The lifting levers of a forging manipulator turn on four large pins. Each pin sits in a thick sleeve in the side frame, and I need the part that holds it there from outside.

- **Sleeve:** 380 mm outside, 220 mm bore, with six M20 threads on a 310 mm circle in its end face.
- **Pin:** 219.9 mm, its end flush with the sleeve's face, with two M20 threads 110 mm apart across its middle.
- **Load:** the lever swings through 34° and tries to drag the pin round with up to 7 kN m. Side thrust goes into the frame by another way.

The outside of the frame is open to scale and knocks. 24 a year are wanted.

The pin must stay still, so that only the lever's bush wears. A single disc screwed to both pin and sleeve stops it from wandering out and from turning.

Two screws in the pin's two threads, 110 mm apart, are too few: 7 kN m puts 64 kN on each. Over an M20's 245 mm² that is about 260 MPa in shear, which class 10.9 carries once, but not back and forth at every swing. Tightened to about 160 kN each, two screws hold by friction only 2 × 160 kN × 0.15 × 55 mm = 2.6 kN m, and beyond that the pin can rock about 1° each way in the play of the 22 mm holes. The disc therefore has six pin screws on a 150 mm circle; on bare steel, wiped free of grease, they hold 6 × 160 kN × 0.15 × 75 mm = 10.8 kN m. The pin's designer is asked for six M20 threads on that circle, 40 mm deep, in place of the two; without them the disc can't be screwed to the pin. The six outer screws, at a radius of 155 mm, see only about 7.5 kN each.

The disc is flame-cut from 30 mm S355, drilled with twelve plain 22 mm holes, and painted except where it meets pin and sleeve. As pin and sleeve end flush, its back stays flat and needs no turned step. At 420 mm it covers the sleeve's end with 20 mm to spare all round. With the disc off, the pin's threads serve for pulling it.

The model, in CadQuery:

```python
"""Pivot cap."""

import cadquery as cq

CLEAR = {6: 6.6, 10: 11, 12: 13.5, 16: 17.5, 20: 22, 30: 33, 36: 39, 42: 45}
PIVOT_PCD = 150
PIVOT_SCREWS = 6  # so many that friction alone keeps the pin from turning
CAP_D = 420
CAP_T = 30
CAP_PCD = 310
CAP_SCREWS = 6

result = (
    cq.Workplane("XY")
    .circle(CAP_D / 2)
    .extrude(CAP_T)
    .faces(">Z")
    .workplane(origin=(0, 0, CAP_T))
    .polarArray(CAP_PCD / 2, 0, 360, CAP_SCREWS)
    .hole(CLEAR[20])
    .faces(">Z")
    .workplane(origin=(0, 0, CAP_T))
    .polarArray(PIVOT_PCD / 2, 0, 360, PIVOT_SCREWS)
    .hole(CLEAR[20])
)
```
